This part hangs under a steam trap's cover. It guides the piston that works the main valve, and holds the valve seat.

Distances are downwards from the cover's 74 mm boss face.

- Cover: M42 × 1.5 hole, 26 mm deep; a 42 × 49 × 2 mm sealing ring lies on the boss face.
- Seat: M27 × 1.5 thread, lower end at 9 mm. A 45° cone under its head, 27 to 31 mm across, must seal at 100 N·m.
- Piston: hardened 420 stainless, 45.95 mm h6. Its foot rests at 59 mm and rises 9 mm. The close-fitting lands end 23 mm above the foot; above them it is 40 mm across.
- Play at the piston: 0.05 to 0.09 mm, from 5 to 185 °C.
- Closing plate below: spigot 45.9 mm across and 3 mm high, top at 59 mm; three M8 bolts on a 60 mm circle.
- Water enters from the side above the lands, through at least 600 mm².
- 10 bar stands across the upper end.
- 1,000 a year.

Play that must stay the same hot and cold settles the material: 420 stainless, like the piston. A 304 bonnet would open the fit by about 0.05 mm at 185 °C. The bore is honed to 46 H6, which gives 0.05 to 0.08 mm.

Six 15 mm ports give 1,060 mm². Their lower edge is 25.5 mm below the boss face, and the piston's top land rises to 27 mm, so the lands never enter them. The hone runs out in the ports.

The body is 65 mm hexagon bar. At the flats only 9.5 mm of wall is left, too little for an M8 thread, so the three bolt holes sit in corners, with 3 mm to the bore.

The 25 mm neck carries the M42 thread. Its upper end has a 0.5 mm bevel into which the seat's cone beds. Cylinder and seat thread are cut in one chucking, so that piston and seat line up.

The part in CadQuery (millimetres):

```python
"""Bonnet, upright as fitted. z = 0 is its foot, 62 mm below the cover's boss face; z runs upwards."""

import math
import cadquery as cq

M8 = (8, 1.25)
M27 = (27, 1.5)
M42 = (42, 1.5)
RELIEF, EDGE = 3, 0.5  # length of a thread relief; small chamfers
RING_LAND = 1.7
BONNET_AF, BONNET_D, BONNET_H, BONNET_NECK = 65, 73, 60, 25
CYLINDER_D, CYLINDER_H, CYLINDER_LEAD, WINDOW_D, WINDOW_Z = 46, 53, 0.4, 15, 44
GLAND_BOLT_R = 30
GLAND_DRILL = 6.8
GLAND_DEPTH = 18
GLAND_THREAD = 14
SEAL_CONE, SEAL_D, SEAL_W = 2, 28, 0.5  # at 100 N m the 45 degree cone under the seat's head beds into a narrow bevel in the bonnet, and seals
GLAND_BOLTS = [(GLAND_BOLT_R * math.cos(math.radians(a)), GLAND_BOLT_R * math.sin(math.radians(a))) for a in (60, 180, 300)]


def turned(*points):
    """A half section (r, z), revolved about z."""
    return cq.Workplane("XZ").polyline(points).close().revolve(360, (0, 0, 0), (0, 1, 0))


def hex_chamfer(af, corners=None):
    """Inner radius, outer radius and depth of the 20 degree chamfer on a hexagon's end."""
    inner, outer = af / 2 - 0.5, corners / 2 if corners else 0.6 * af
    return inner, outer, (outer - inner) * math.tan(math.radians(20))


def thread_root(thread):
    """Diameter of a male thread's relief."""
    return thread[0] - 1.6 * thread[1]


def hexagon(af, height, corners=None, flat_foot=False):
    """A hexagon on z = 0, chamfered at both ends unless its foot stays flat; its corners may be turned down to a diameter."""
    inner, outer, drop = hex_chamfer(af, corners)
    foot = [(outer - EDGE, 0), (outer, EDGE)] if flat_foot else [(inner, 0), (outer, drop)]
    return (
        cq.Workplane("XY")
        .polygon(6, af / math.cos(math.radians(30)))
        .extrude(height)
        .intersect(turned((0, 0), *foot, (outer, height - drop), (inner, height), (0, height)))
    )


def stud(thread, length, land=0):
    """A threaded end hanging from z = 0: a centring land if wanted, the relief, and a chamfered tip."""
    r, root = thread[0] / 2, thread_root(thread) / 2
    return (
        cq.Workplane("XY")
        .circle(r)
        .extrude(-length)
        .faces("<Z")
        .edges()
        .chamfer(r - root)
        .cut(turned((root, -land), (r, -land), (r, -land - RELIEF), (root, -land - RELIEF)))
    )


def drilled(d, depth):
    """A blind hole below z = 0, with the point of a 118 degree drill."""
    return turned((0, 0), (d / 2, 0), (d / 2, -depth), (0, -depth - 0.3 * d))


neck = stud(M42, BONNET_NECK, RING_LAND).rotate((0, 0, 0), (1, 0, 0), 180).translate((0, 0, BONNET_H))
seal = turned((0, 0), (SEAL_D / 2 + SEAL_W, 0), (SEAL_D / 2, -SEAL_W), (SEAL_D / 2, -SEAL_CONE), (0, -SEAL_CONE))
bore = turned((0, 0), (CYLINDER_D / 2 + CYLINDER_LEAD, 0), (CYLINDER_D / 2, CYLINDER_LEAD), (CYLINDER_D / 2, CYLINDER_H), (0, CYLINDER_H))

part = (
    hexagon(BONNET_AF, BONNET_H, BONNET_D, flat_foot=True)
    .union(neck)
    .faces(">Z")
    .workplane()
    .hole(M27[0])
    .cut(seal.translate((0, 0, BONNET_H + BONNET_NECK)))
    .cut(bore)
)

window = cq.Workplane("YZ", origin=(0, 0, WINDOW_Z)).circle(WINDOW_D / 2).extrude(BONNET_D / 2, both=True)
for angle in (30, 90, 150):
    part = part.cut(window.rotate((0, 0, 0), (0, 0, 1), angle))

drill = drilled(GLAND_DRILL, GLAND_DEPTH).rotate((0, 0, 0), (1, 0, 0), 180)
for x, y in GLAND_BOLTS:
    part = part.cut(cq.Workplane("XY").center(x, y).circle(M8[0] / 2).extrude(GLAND_THREAD))
    part = part.cut(drill.translate((x, y, 0)))

result = part
```
